- Top front cross-piece of a saw's welded cabinet frame. It ties the two front posts and bears most of the hood's lift.
- Datum: floor at the machine's mid-plane, below the splash wall's front face; y back, z up.
- Posts: inner faces at x = ±498, y = 2 to 42 mm.
- Splash wall: its back is at y = 2. It needs holding along the line z = 1,818, where two hood switches also sit on its front at x = ±472.
- Lift plate: underside at z = 1,838, y = 10 to 160. Two lengthwise tubes under it meet this member at x = ±380 and run back to y = 760.
- Below: the hood's chain lugs rise to z = 1,792 near x = ±470. Behind: chains run from y = 48 at x = ±480.
- Load: the lift's peak pull, 2.7 kN downward at y = 54.
- Painted surroundings, dry behind the wall.
- Yearly need: 40.

- **Room:** between the risen chain lugs and the lift plate there are 46 mm of height, and between splash wall and chains 46 mm of depth. A 40 x 40 mm square tube fits, with its top level with the plate's underside. It clears the lugs and the chains by 6 mm each.
- **Strength:** the pull acts close to this member, which takes about 96% of it, or 1.29 kN at each lengthwise tube. These meet it 118 mm from the posts. With a 4 mm wall the stress is 1,290 x 118 / 5,800 = 26 MPa, low for S235.
- **Length:** 996 mm, sawn square to butt against both posts, then welded.
- **Threads:** the front wall has four M5 threads for the splash wall, at x = ±110 and ±330, and two M4 threads for each switch, 30 mm apart. They lie at mid-height, where bending stress is lowest.

Stock tube, sawn and drilled, needs no tooling for 40 a year. It is painted with the frame.

The model, in CadQuery:

```python
"""Front member. The origin is the tube's middle, which lies at x = 0, y = 22, z = 1818 from the brief's datum; the axes run the same way."""

import cadquery as cq

SIDES = (-1, 1)  # left, right
SKIN = 2
HALF_W = 620
TUBE, TUBE_WALL, POST_W = 40, 4, 120
FRAME_X = HALF_W - SKIN
POST_IN = FRAME_X - POST_W
WALL_SCREW_X = (-330, -110, 110, 330)
SWITCH_SCREWS = [(-15, 0), (15, 0)]
HOOD_SWITCH_X = 472


def box_tube(w, h, wall, length):
    outer = cq.Workplane("XY").box(length, w, h).edges("|X").fillet(1.5 * wall)
    inner = cq.Workplane("XY").box(length, w - 2 * wall, h - 2 * wall).edges("|X").fillet(0.5 * wall)
    return outer.cut(inner)


def drill(d, depth, at):
    return cq.Workplane("XZ").pushPoints(at).circle(d / 2).extrude(depth)


member = (
    box_tube(TUBE, TUBE, TUBE_WALL, 2 * POST_IN)
    .cut(drill(5, TUBE, [(x, 0) for x in WALL_SCREW_X]))
    .cut(drill(4, TUBE, [(s * HOOD_SWITCH_X + u, v) for s in SIDES for u, v in SWITCH_SCREWS]))
)

result = member
```
